This trailing arm carries the left drive wheel of a 12.2 kg robotic mower, with the wheel's gearmotor. Taking x outward from the mower's centre plane, and y aft and z up from the pivot, it swings about 4° down and 9° up on a fixed 10 mm shaft that is free from x = 89.5 to 147. The gearmotor's axis is at y = 67, z = 10: it is 42 mm across and 88 long, with its mounting face at x = 147, a 19 mm spigot, four M4 threads on a 35 mm circle and a 12 mm shaft pointing outward to the wheel, whose middle is at x = 184. A strut at x = 131 is bolted by an M5 shoulder bolt at y = 60, z = 45. At worst the wheel carries 120 N, the strut answers with 93 N down and 54 N aft, and the motor gives 6 N m. Water jets and grass must stay out of the motor, whose inner end a rubber bung closes; nylon washers, 9 mm across, seal its four screws. 30,000 a year.

Motor housing, pivot and strut ear become one moulding in PA6-GF30, which is stiff and tough enough to carry all three loads.

The motor slides from the inner end into a can with a 42.5 mm bore at its bottom, which widens inward for draft. A 3 mm end wall takes the four screws; 6 N m puts 6000 / (4 × 17.5) = 86 N on each. Outside it a collar holds a 22 mm shaft seal.

The hub is 55 mm long, with a flanged bush at each end, because the wheel stands outside it. From the weight alone, the outer bush takes (120 × 88.6 − 93 × 35.6) / 46 = 160 N upright and 54 × 35.6 / 46 = 42 N level, together 165 N, under 2 MPa. A short hub would multiply that load. The hub's 12 mm bore is straight only for 10 mm at each end, where the bushes sit. From there it narrows by 0.5° a side, to 11.7 mm in the middle: straight all through, it would grip the mould's cores.

A 3 mm web joins hub and can. Ribs 3.2 mm thick run along its edges and from the pivot to the axle, all drawn outward. The inside corners of the pockets between hub and can are rounded by 0.8 mm. So are those where the ear's neck meets ear and can, and where the web's inner face meets hub and can, because glass-filled nylon cracks from sharp ones. The neck is solid, 4.5 mm thick and as high as the ear, 10.5 mm: web and rib would leave a ledge 0.5 mm wide beside the rib, too narrow for the radius. The strut loads the neck with 102 N along and 35 N across, which makes 35 × 10.7 / 35.4 + 102 × 12.7 / 82.7 + 102 / 47 = 28 MPa; moist PA6-GF30 breaks at about 100. The ear has a 6.4 mm hole for an M5 insert of the usual hot-set kind, for which 6 mm would be 0.4 mm too tight; if the insert's maker asks for another size, that one holds.

CAD program (build123d, mm):

```python
"""Left arm."""

import functools
import math
from build123d import *

DRAFT = math.tan(math.radians(1.2))
RIB_DRAFT = math.tan(math.radians(0.6))
ROOT = 0.8  # the radius in the inside corners
AXLE_Y = 495
WHEEL_R = 100
STRUT_FOOT = (488, 135)
PIVOT, PIVOT_D = (428, 90), 10
ARM_BUSH = (PIVOT_D, 12, 10, 18)  # bore, outside, length, flange
ARM_X, ARM_WEB, ARM_FACE, CAN_END, CAN_R, EAR_X = (90.9, 146), 113, 150, 52, 25, 123.5
GEAR_MOTOR_D = 42
GEAR_MOTOR_PCD = 35
WALL = 3


def bends(points):
    """Each corner with its radius, the way in, the way out and the angle that it turns by."""
    for a, b, c in zip(points[-1:] + points[:-1], points, points[1:] + points[:1]):
        way_in, way_out = Vector(b[0] - a[0], b[1] - a[1]).normalized(), Vector(c[0] - b[0], c[1] - b[1]).normalized()
        yield Vector(*b[:2]), b[2] if len(b) > 2 else 0, way_in, way_out, math.atan2(way_in.cross(way_out).Z, way_in.dot(way_out))


def grown(points, by):
    """The outline moved outward."""
    hand = math.copysign(1, sum(bend[4] for bend in bends(points)))
    out = []
    for at, radius, way_in, way_out, turn in bends(points):
        at += Vector(way_in.Y + way_out.Y, -way_in.X - way_out.X) * (hand * by / (1 + math.cos(turn)))
        out.append((at.X, at.Y, radius and max(radius + by * hand * math.copysign(1, turn), 0.3)))
    return out


def outline(points):
    """The closed wire through the corners, rounded where they have a radius."""
    stops, edges = [], []
    for at, radius, way_in, way_out, turn in bends(points):
        if abs(turn) > 1e-6:
            reach = radius * math.tan(abs(turn) / 2)
            stops.append((at - way_in * reach, way_in, at + way_out * reach))
    for (start, way, end), following in zip(stops, stops[1:] + stops[:1]):
        if (end - start).length > 1e-6:
            edges.append(Edge.make_tangent_arc(start, way, end))
        edges.append(Edge.make_line(end, following[0]))
    return Wire(edges)


def lofted(plans, on=Plane.XY):
    """A ruled solid through outlines, given by height."""
    return Solid.make_loft([on.offset(height) * outline(points) for height, points in plans.items()], ruled=True)


def slab(points, start, end, taper=0.0, on=Plane.XY):
    """The outline at start, carried to end and drawn in by taper a millimetre."""
    if not taper:
        return Solid.extrude(on.offset(start) * Face(outline(points)), on.z_dir * (end - start))
    return lofted({start: points, end: grown(points, -taper * abs(end - start))}, on)


def across(points, start=-300, end=300, taper=0.0):
    """A side outline (y, z), carried along x."""
    return slab(points, start, end, taper, Plane.YZ)


def turned(profile, at=(0, 0, 0), way=(0, 0, 1)):
    """A profile (radius, height) turned about an axis."""
    return Plane(at, z_dir=way).location * Solid.revolve(Plane.XZ * Face(outline(profile)), 360, Axis.Z)


def peg(x, y, d, start, end, taper=DRAFT, on=Plane.XY):
    """A round peg or hole, d across at start; it narrows toward end, or widens if taper is negative."""
    base = Plane(on.from_local_coords((x, y, start)), x_dir=on.x_dir, z_dir=on.z_dir * math.copysign(1, end - start))
    length = abs(end - start)
    return Solid.make_cone(d / 2, d / 2 - taper * length, length, base) if taper else Solid.make_cylinder(d / 2, length, base)


def creases(body, hollow=True, where=None, bend=50):
    """The inside edges of a body, or its outside ones, that turn by more than bend; where picks them by their middle."""
    sides, found = {}, []
    for face in body.faces():
        for edge in face.edges():
            sides.setdefault(edge, []).append((face, edge))
    for (face, edge), *others in sides.values():
        at = edge @ 0.5
        if others and (not where or where(at)):
            near, far = face.normal_at(at), others[0][0].normal_at(at)
            if near.get_angle(far) > bend and (near.cross(far).dot(edge % 0.5) < 0) == hollow:
                found.append(edge)
    return found


def bolt_circle(diameter, count=4, start=45):
    return [(diameter / 2 * math.cos(math.radians(start + 360 * k / count)), diameter / 2 * math.sin(math.radians(start + 360 * k / count))) for k in range(count)]


def strip(a, b, width):
    """The outline of a rib from a to b."""
    side = Vector(b[1] - a[1], a[0] - b[0]).normalized() * width / 2
    return [(p[0] + way * side.X, p[1] + way * side.Y) for p, way in ((a, 1), (b, 1), (b, -1), (a, -1))]


@functools.cache
def make_left_arm():
    """x is as in the brief; y counts from the mower's nose and z from the lawn, so that the pivot lies at y = 428, z = 90.
    The hub reaches in to the shaft's support, which ends at x = 89.5 and sets the arm sideways."""
    inner, outer = ARM_WEB, ARM_X[1]
    (py, pz), (ey, ez), axle = PIVOT, STRUT_FOOT, (AXLE_Y, WHEEL_R)
    top, bottom = ((py + 1, pz + 7.2), (AXLE_Y - 11, WHEEL_R + 20.6)), ((py + 1, pz - 7.2), (AXLE_Y - 6, WHEEL_R - 22.6))
    web = [*top, axle, *bottom[::-1]]
    # Where the web's inner face meets can and hub
    roots = [turned([(0, inner - 2), (r, inner - 2), (r, inner + 0.02, ROOT), (r + 1, inner + 0.02), (r + 1, inner + 1), (0, inner + 1)], (0, *at), (1, 0, 0)) & across(grown(web, 1.6), inner - 1, inner)
             for at, r in ((axle, CAN_R - 0.02), (PIVOT, 9.18))]
    # The ear's neck, as (across, out from the axle); its rounded ends run out just inside can and ear
    flank = [(3.6, 20), (3.6, 24.7), (2.25, 24.86, ROOT), (2.25, 29.6, ROOT), (3.1, 30.02), (3.1, 34)]
    neck = slab(flank + [(-u, *more) for u, *more in flank[::-1]], inner - 1, EAR_X + 1, RIB_DRAFT, Plane((0, *axle), x_dir=(0, ez - WHEEL_R, AXLE_Y - ey), z_dir=(1, 0, 0)))
    neck = neck & turned([(0, inner - 2), (CAN_R - 0.03, inner - 2), (CAN_R - 0.03, inner, ROOT), (40, inner), (40, EAR_X), (CAN_R - 0.15, EAR_X, ROOT), (CAN_R - 0.15, EAR_X + 2), (0, EAR_X + 2)], (0, *axle), (1, 0, 0))
    # The hub's bore: straight at the bushes, drafted between them
    (near, far), seat, r = ARM_X, ARM_BUSH[2], ARM_BUSH[1] / 2
    bore = [(0, near), (r, near), (r, near + seat), (r - 0.15, (near + far) / 2), (r, far - seat), (r, far), (0, far)]
    with BuildPart() as arm:
        add(turned([(0, CAN_END), (CAN_R - 0.6, CAN_END), (CAN_R, inner), (CAN_R - 0.4, ARM_FACE), (12.9, ARM_FACE), (12.8, ARM_FACE + 7.4), (0, ARM_FACE + 7.4)], (0, *axle), (1, 0, 0)))
        add(across(web, inner, inner + WALL))
        add([peg(py, pz, 18.4, inner, end, RIB_DRAFT, Plane.YZ).rotate(Axis((0, py, pz), (1, 0, 0)), 180) for end in ARM_X])
        add([across(strip(*line, 3.2), inner, outer - 2, RIB_DRAFT) for line in (top, bottom, (PIVOT, axle))])
        fillet(creases(arm.part, where=lambda at: inner + 1 < at.X < outer - 4 and at.Y < AXLE_Y - 10 and at.Z < WHEEL_R + 18), ROOT)  # the pockets between the ribs
        add([peg(ey, ez, 13, inner, EAR_X, RIB_DRAFT, Plane.YZ), neck, *roots])
        add([peg(*axle, GEAR_MOTOR_D + 0.5, ARM_FACE - WALL, CAN_END - 1, -0.009, Plane.YZ), peg(*axle, 19.2, ARM_FACE - 5, ARM_FACE + 1, 0, Plane.YZ), peg(*axle, 22, ARM_FACE, ARM_FACE + 9, 0, Plane.YZ),
             peg(*axle, 22, ARM_FACE + 6.4, ARM_FACE + 9, -0.4, Plane.YZ),
             turned(bore, (0, *PIVOT), (1, 0, 0)), peg(ey, ez, 6.4, EAR_X, EAR_X - 9.3, 0, Plane.YZ),
             *(peg(AXLE_Y + u, WHEEL_R + v, 4.4, ARM_FACE - 5, ARM_FACE + 1, 0, Plane.YZ) for u, v in bolt_circle(GEAR_MOTOR_PCD))], mode=Mode.SUBTRACT)
    return arm.part


result = make_left_arm()
```
